Design the strap that closes a padded calf cuff on a try-on running blade. The wearer or a helper does it up by hand.

- The cuff is 148 mm across outside on a calf of 408 mm; calves range from 320 to 420 mm round.
- The strap is anchored at the back of the cuff, 163° from the front on one side. A steel ring sits 38° from the front on the other side.
- The ring's opening is 57 mm tall and 16 mm wide, in 4 mm wire.
- Just behind the anchor, a rib joins the cuff to the frame. On slim calves the strap's tail drops into a gate between rib and cuff, 5 mm wide and open at the top, and runs on round the back. The gate's floor is 6 mm below the cuff's mid-height.
- The calf pushes forwards with 500 N.
- The strap's outer face carries sewn hook and loop tape, 1 mm thick, which holds it closed.
- It is opened hundreds of times at an event. Forty a year.

Looping the strap through the ring and back halves the pull that the tapes must hold. Of 500 N forwards, each side of the cuff takes 250 N, and the returning tail only 125 N.

Webbing 50 mm wide passes the 57 mm ring with room to spare and gives the tapes a broad face. At 2 mm thick it carries 250 N at 2.5 MPa.

It is about 536 mm long: 251 mm from anchor to ring, then the fold, then a tail that lies back over 176° of the cuff. That length leaves tape overlapping when the calf size changes. The strap runs straight, so it climbs by 75 mm per metre as it winds. A seam runs 3 mm inside each edge. It is cut from flat webbing and needs no tooling.

The part in CadQuery (millimetres):

```python
"""Cuff strap. Webbing; the hook tape on its outer turn holds on the loop tape of its inner one.

The origin lies on the cuff's axis at mid-height, with z up. x points to where the strap leaves the cuff for the ring,
28.6 degrees from the front on the ring's side.
"""

import math
import cadquery as cq

PLAY = 0.1
CUFF_R = 74
SEAM_IN, SEAM_W, SEAM_DEPTH = 3, 0.8, 0.25
WEB_W = 50
WEB_T = 2
WEB_RISE = 0.075
WEB_FROM = 163
TAPE_T = 1
RING_AT = 38
RING_D = 4
RING_W = 20
FOLD_FLAT = 3
STRAP_BACK = 176


def polar(length, degrees):
    angle = math.radians(degrees)
    return cq.Vector(length * math.cos(angle), length * math.sin(angle), 0)


class Track:
    """A line in the XY plane, of straights and tangent arcs (radius, degrees; left is positive)."""

    def __init__(self, start, heading, legs):
        self.legs, self.length, point = [], 0, start
        for leg in legs:
            radius, turn = leg if isinstance(leg, tuple) else (0, 0)
            run = radius * math.radians(abs(turn)) if turn else leg
            self.legs.append((self.length, run, turn, point, heading))
            self.length += run
            point, heading = self.point(self.length), heading + turn

    def _leg(self, s):
        return next((leg for leg in reversed(self.legs) if s >= leg[0]), self.legs[0])

    def start(self, leg):
        return self.legs[leg][0]

    def along(self, s):
        begin, run, turn, _, heading = self._leg(s)
        return polar(1, heading + turn * (s - begin) / run)

    def point(self, s):
        begin, run, turn, point, heading = self._leg(s)
        half = math.radians(turn * (s - begin) / run / 2)
        chord = (s - begin) * (math.sin(half) / half if half else 1)
        return point + polar(chord, heading + math.degrees(half))

    def sections(self, profile, middle):
        """For each leg, the cross sections of a strip: the profile has x across the strip."""
        for begin, run, turn, *_ in self.legs:
            count = max(round(run / 6), round(abs(turn) / 12), 3) if turn else max(round(run / 12), 3)
            places = [begin + run * k / count for k in range(count + 1)]
            yield [
                cq.Workplane(cq.Plane(self.point(s) + cq.Vector(0, 0, middle(s)), xDir=(0, 0, 1), normal=self.along(s)))
                .polyline(profile)
                .close()
                .val()
                for s in places
            ]


FOLD_R = (RING_D + WEB_T) / 2 + TAPE_T + PLAY


def folded(wrap, back):
    """A strap's middle line: wrap degrees round the cuff, out round a bar of the ring, and back degrees over itself."""
    under, over = CUFF_R + WEB_T / 2, CUFF_R + WEB_T * 1.5 + 2 * TAPE_T
    bar_x, bar_y = under + FOLD_R, FOLD_FLAT
    run = math.sqrt(bar_x**2 + bar_y**2 - (over - FOLD_R) ** 2)
    fold = 180 + math.degrees(math.atan2(run, over - FOLD_R) - math.atan2(bar_y, bar_x))
    return Track(polar(under, -wrap), 90 - wrap, [(under, wrap), FOLD_FLAT, (FOLD_R, -fold), run, (over, -back)])


RING_CENTRE = math.sqrt((CUFF_R + WEB_T / 2 + FOLD_R) ** 2 + FOLD_FLAT**2 - (RING_W / 2) ** 2)
RING_HALF = math.degrees(math.atan2(RING_W / 2, RING_CENTRE) + math.atan2(FOLD_FLAT, CUFF_R + WEB_T / 2 + FOLD_R))
CUFF_STRAP = folded(WEB_FROM + RING_AT - RING_HALF, STRAP_BACK)


def strap_rise(s):
    """The calf strap runs straight, so it climbs as it winds."""
    return WEB_RISE * (s - (CUFF_STRAP.start(2) + CUFF_STRAP.start(3)) / 2)


def stitched(thick):
    """The section of webbing or tape, with a seam along each edge."""
    top = thick / 2
    side = [(-WEB_W / 2, top)]
    for seam in (SEAM_IN - WEB_W / 2, WEB_W / 2 - SEAM_IN):
        left, right = seam - SEAM_W / 2, seam + SEAM_W / 2
        side += [(left, top), (left, top - SEAM_DEPTH), (right, top - SEAM_DEPTH), (right, top)]
    side.append((WEB_W / 2, top))
    return side + [(-x, -y) for x, y in side]


strap = cq.Workplane()
for sections in CUFF_STRAP.sections(stitched(WEB_T), strap_rise):
    strap = strap.union(cq.Workplane(obj=cq.Solid.makeLoft(sections)))

result = strap
```
